Design the rocker that carries one drive wheel and one rear caster of a delivery robot; 2,000 a year.

Datum: the pivot axis, at the arm's mid-plane.
- Pivot: two flanged bushes, 20 mm outside, 14 mm long, 34 mm over their 2 mm flanges.
- Motor axle: 110 mm ahead, 44 mm below; 16 mm round with level flats 14 mm apart. A separate clamp 30 mm wide and 48 mm long holds it from below, with M6 threads at ±8 mm across and ±16 mm along.
- Caster pad: its top lies 22 mm below, with M6 threads 37 and 65 mm behind.
- Spring: 23 mm across, pressing down with 92 N, 65 mm ahead at pivot height, round a fixed upright 10 mm rod.

The arm rocks from -3.6° to +5°; plus lifts the tyre. At +5° the arm's top meets a rubber stop ring, 17 mm across, round the rod. Take 400 N up at the tyre, 65 mm outboard, and 600 N up at the caster, 71 mm behind. Indoor use.

One block of 6061-T6, milled mostly from the side, gives the bush bore and the outline in one setting. The arm is 30 mm wide, which leaves the two flanges their 34 mm.

The nose reaches down 43.5 mm to the axle. Its groove is 16.05 mm wide and 6.5 mm deep, less than half the 14 mm over the flats, so the clamp grips the axle before the two parts touch.

Behind the pivot the heel is 18 mm thick. Where it leaves the eye, 600 N × 45 mm = 27 Nm gives about 17 MPa.

The spring's seat is level with the pivot, so it moves almost straight along the rod as the arm rocks. The rod's hole is 12 mm wide for only 6 mm, then opens to 15 mm, which lets the arm tilt round the 10 mm rod. Chamfers of 0.4 mm lead the bushes in.

The model, in CadQuery:

```python
"""Swing arm. A rocker: the hub motor is clamped under its nose, and a caster is screwed under its heel."""

import cadquery as cq

SIDES = (-1, 1)
CLEARANCE = {3: 3.4, 4: 4.5, 5: 5.5, 6: 6.6, 8: 9}


def pairs(*spots):
    """Each spot on the left and on the right."""
    return [(side * x, *rest) for x, *rest in spots for side in SIDES]


def corners(x, y, centre=(0, 0)):
    return [(centre[0] + u, centre[1] + v) for u, v in pairs((x, -y), (x, y))]


def shifted(spots, x=0, y=0):
    return [(u + x, v + y) for u, v in spots]


CASTER_H = 100
TYRE_D = 172
AXLE_AF = 14
AXLE_Y, AXLE_Z = 15, TYRE_D / 2
ARM_W = 30
PIVOT_Y = 125
PIVOT_Z = 130
REAR_CASTER_Y = 176
GROOVE_W = 16.05
CLAMP_L = 48
CLAMP_GAP = 1
CLAMP_HOLES = corners(8, 16)
EYE_R, HEEL_L, HEEL_T, CASTER_PAD_T, HEEL_HOLES = 17, 48, 18, 8, [(0, -14), (0, 14)]
BUSH_D = 20
ROD_Y = 60
ROD_HOLE = 12
ROD_HOLE_L = 6
ROD_RELIEF = 15
LEAD_IN = 0.4


def holes(spots, d, depth, top=0):
    """Pins at the spots, down from the top, to cut with."""
    return cq.Workplane("XY", origin=(0, 0, top)).pushPoints(spots).circle(d / 2).extrude(-depth)


CLAMP_GROOVE = (AXLE_AF - CLAMP_GAP) / 2
NOSE_AT, ROD_AT, HEEL_AT = AXLE_Y - PIVOT_Y, ROD_Y - PIVOT_Y, REAR_CASTER_Y - PIVOT_Y
NOSE_H, BEAM_H = PIVOT_Z - AXLE_Z - CLAMP_GAP / 2, PIVOT_Z - CASTER_H - CASTER_PAD_T
ARM_HOLES = shifted(CLAMP_HOLES, y=NOSE_AT) + shifted(HEEL_HOLES, y=HEEL_AT)


def arm_blank():
    """The swing arm from the side, about its pivot. The spring's seat is level with the pivot, so it moves along the rod."""
    front, rear, end, heel = NOSE_AT - CLAMP_L / 2, NOSE_AT + CLAMP_L / 2, HEEL_AT + HEEL_L / 2, HEEL_T - BEAM_H
    # corners (y, z, radius)
    spots = [(front, 0, 3), (front, -NOSE_H, 1), (rear, -NOSE_H, 1), (rear + 5, -BEAM_H, 9), (end, -BEAM_H, 1), (end, heel, 3),
             (EYE_R + 9, heel, 9), (EYE_R - 7, EYE_R, 14), (7 - EYE_R, EYE_R, 14), (-EYE_R - 9, 0, 9)]
    blank = cq.Workplane("YZ").polyline([spot[:2] for spot in spots]).close().extrude(ARM_W / 2, both=True)
    for y, z, radius in spots:
        blank = blank.edges(cq.selectors.NearestToPointSelector((0, y, z))).fillet(radius)
    return blank


arm = (
    arm_blank()
    .cut(cq.Workplane("YZ").circle(BUSH_D / 2).extrude(ARM_W, both=True))
    .edges("%CIRCLE")
    .filter(lambda e: abs(e.radius() - BUSH_D / 2) < 0.01)
    .chamfer(LEAD_IN)
)
# takes the upper flat of the hub motor's axle
arm = arm.cut(cq.Workplane("XY").box(ARM_W, GROOVE_W, 2 * CLAMP_GROOVE).translate((0, NOSE_AT, -NOSE_H)))
arm = arm.cut(holes(ARM_HOLES, CLEARANCE[6], NOSE_H))
arm = arm.cut(holes([(0, ROD_AT)], ROD_HOLE, ROD_HOLE_L))
arm = arm.cut(holes([(0, ROD_AT)], ROD_RELIEF, NOSE_H, top=-ROD_HOLE_L))

result = arm
```
